The gripper of an assistive arm is driven by a light belt, 4 mm wide with 3 mm pitch, over two equal pulleys; this is that pulley, outermost of a stack at each end of the upper arm. It goes on a 5 mm rod that is turned down to 4 mm, with a flat 1.5 mm from the axis, from 3.3 mm inside the pulley's outer face outward; a clip at that face holds the whole stack. The lane is 5 mm long. Just behind it runs another belt whose back stands at 44.7 mm diameter and whose outer edge has no guide of its own. The outer edge of the gripper's belt is guided by a fixed ring in the cap that closes the arm's end, 0.5 mm beyond the pulley's outer face. Everything must pass a 54 mm opening and be removable by hand tools. The torque is 0.21 Nm at most, and 200 pulleys a year are wanted.

Torque hardly matters here: 30 teeth, at a pitch radius of 14.3 mm, keep the belt's pull at 15 N. The flange has the larger task. At 45 mm it is much wider than the 27.9 mm toothed rim, because it covers the full height of the neighbouring belt and guides its edge.

I turn the pulley from 7075-T6 and mill the grooves. Its bore is 5 mm for the first 2.2 mm, then 4 mm with a broached flat for 2.8 mm. The step stays 0.5 mm clear of the rod's shoulder, so the clip, and not the rod, settles how the stack lies.

Nothing is glued. Six 4 mm holes on a 15 mm circle take a puller and save a little weight.

The part in CadQuery (millimetres):

```python
"""Grip pulley. z = 0 is its inner face, with the flange; the outer face, where the clip sits, is at z = 5."""

import math
import cadquery as cq

RUN = 0.04  # running play, taken off the shaft
NEST_D = 5
NEST_SEAT = 4  # at each end
SEAT_FLAT = 1.5
TONGUE_ROOM = 0.5  # along the shaft, to keep the bore's step clear of its shoulder
GT = dict(line=0.38, groove=2, depth=1.2, flange=0.8)  # round-bottomed GT grooves

seat_l = 9.5 - 6.2
tongue_l = seat_l - TONGUE_ROOM
pitch, teeth, flange_d = 3, 30, 45
pulley_r = round(pitch * teeth / math.pi / 2 - GT["line"], 2)
pulley_l = 25 - 20


def flatted_bore(d, distance, z, depth):
    """The hole for a rod's end with a flat."""
    x = distance + RUN / 2
    y = math.sqrt((d / 2) ** 2 - x**2)
    return (
        cq.Workplane("XY", origin=(0, 0, z))
        .moveTo(x, y)
        .threePointArc((-d / 2, 0), (x, -y))
        .close()
        .extrude(depth)
    )


def toothed_rim(*inside):
    """One flange at z = 0; the ring in the arm's end cap guides the belt's other edge. inside: the rest of its section, from the outer face round to the flange."""
    r, length = pulley_r, pulley_l
    rim = (
        cq.Workplane("XZ")
        .polyline([
            (flange_d / 2 - 0.2, 0),
            (flange_d / 2, 0.2),
            (flange_d / 2, GT["flange"]),
            (r, GT["flange"]),
            (r, length - 0.2),
            (r - 0.2, length),
            *inside,
        ])
        .close()
        .revolve(360, (0, 0, 0), (0, 1, 0))
    )
    grooves = (
        cq.Workplane("XY", origin=(0, 0, GT["flange"]))
        .polarArray(r, 180 / teeth, 360, teeth)
        .slot2D(2 * GT["depth"], GT["groove"])
        .extrude(length)
    )
    return rim.cut(grooves)


bore, length = NEST_D / 2, pulley_l
step, web = length - tongue_l, pulley_r - GT["depth"] - bore
circle = round(2 * bore + web)

holes = (
    cq.Workplane("XY")
    .polarArray(circle / 2, 30, 360, 6)
    .circle(int(min(web - 3.5, circle / 2 - 3, 11)) / 2)
    .extrude(length)
)

result = (
    toothed_rim(
        (SEAT_FLAT, length),
        (SEAT_FLAT, step),
        (bore, step),
        (bore, 0.3),
        (bore + 0.3, 0),
    )
    .cut(flatted_bore(NEST_SEAT, SEAT_FLAT, step, tongue_l))
    .cut(holes)
)
```
